Two large battery fuses and a 600 A contactor need a carrier inside a power cabinet, between side walls 597 mm apart. Datum: middle of the carrier's front face; x right, y up, in mm.

- Fuse bases, M8 bolts at (-15, -12.5) and (15, 12.5) from each base's middle; the middles are at (80, 0) and (180, 0).
- Contactor feet, M5 screws from the front, at (-82, -45) and (2, -45).
- M8 earth stud at (245, -68), for a strap that carries battery fault current.
- Wall rivets, 5 mm, 14 behind the face at y -111, 54 and 98 on both sides.
- Live copper bars stand 46 behind the face.
- A fuse is pulled out by hand with up to 300 N.
- It goes in after the walls are welded and coated; they are masked where it is riveted.
- Yearly need: 2,000.

The fuse pull sets the shape. Taken at mid-span, 300 N over 596 mm gives 300 x 596 / 4 = 45 N·m. A flat 250 x 2 mm sheet would bend by nearly 40 mm. With 18 mm lips folded back along top and bottom, the same sheet bends by about 1 mm as a beam, at some 120 MPa in the lip edges. Between the lips the face also dishes: with a plate stiffness of 154,000 N·mm, by 0.0167 x 300 x 250² / 154,000 = 2 mm. A fuse base so moves by about 3 mm in all, which does no harm.

The lips end 28 mm short of the live bars. End flanges 26 mm deep carry three rivets each. At 596 mm long, the panel has 0.5 mm at each wall.

I use galvanised DX51D, punched on the turret and folded: it needs no paint, so the earth stud and the rivets sit on bare metal. The contactor's holes are 6.4 mm, for pressed-in M5 nuts, so it can be changed from the front. The fuse bases get 9 mm clearance holes for bolts with loose nuts, and the stud an 8 mm hole.

CAD program (CadQuery, mm):

```python
"""Battery panel."""

import cadquery as cq

WIDTH = 600
T = 1.5
PLATE = 2
OUTSIDE = WIDTH / 2
INSIDE = OUTSIDE - T
SIDES = (-1, 1)
FIT = 0.5                                   # at each side of what goes into the coated shell; its fixings draw it up
CLINCH = {3: 4.2, 5: 6.4, 6: 8.7, 8: 10.5, 10: 14}  # holes for self-clinching nuts
RISER_X = 40
CARRIER_W = 2 * (INSIDE - FIT)              # over the end flanges
CONTACTOR_SPAN = 110
CONTACTOR_FEET = 84
NH2 = dict(span=200, width=60, bolt=10, jaw=(42, 70), blade=(150, 26), body=(56, 68, 56), fixings=(30, 25), hole=10.5)
BATTERY_Y, BATTERY_Z, BATTERY_FUSES, BATTERY_STUD = 340, 1158, (80, 180), (245, 1090)
BATTERY_RIVETS = [(354, z) for z in (1047, 1212, 1256)]
BATTERY_BAR_Z = BATTERY_Z - NH2["span"] / 2


def channel(axis, width, leg, t, length):
    """A channel along an axis, open towards -z, with its face at z = 0 and bent at an inside radius of t."""
    plane = {"X": "YZ", "Y": "XZ"}[axis]
    top_edges = f"|{axis} and >Z"
    outer = (
        cq.Workplane(plane)
        .center(0, -leg / 2)
        .rect(width, leg)
        .extrude(length / 2, both=True)
        .edges(top_edges)
        .fillet(2 * t)
    )
    inner = (
        cq.Workplane(plane)
        .center(0, -t - leg / 2)
        .rect(width - 2 * t, leg)
        .extrude(length / 2, both=True)
        .edges(top_edges)
        .fillet(t)
    )
    return outer.cut(inner)


def tray(w, h, t, lips, ends):
    """A face at z = 0 with all four edges folded back."""
    return channel("X", h, lips, t, w - 5 * t).union(channel("Y", w, ends, t, h - 5 * t))


def pair(x, y, dx=0, dy=0):
    return [(x + s * dx / 2, y + s * dy / 2) for s in SIDES]


CONTACTOR_SCREWS = pair(-RISER_X, BATTERY_BAR_Z + CONTACTOR_SPAN / 2, CONTACTOR_FEET)
BATTERY_BASE_SCREWS = [p for x in BATTERY_FUSES for p in pair(x, BATTERY_Z, *NH2["fixings"])]

carrier = tray(CARRIER_W, 250, PLATE, 18, 26)
carrier = carrier.cut(
    cq.Workplane("YZ")
    .pushPoints([(z - BATTERY_Z, BATTERY_Y - y) for y, z in BATTERY_RIVETS])
    .circle(5.2 / 2)
    .extrude(INSIDE, both=True)
)
for d, places in ((CLINCH[5], CONTACTOR_SCREWS), (9, BATTERY_BASE_SCREWS), (8, [BATTERY_STUD])):
    carrier = carrier.cut(
        cq.Workplane("XY")
        .pushPoints([(x, z - BATTERY_Z) for x, z in places])
        .circle(d / 2)
        .extrude(-PLATE)
    )

result = carrier
```
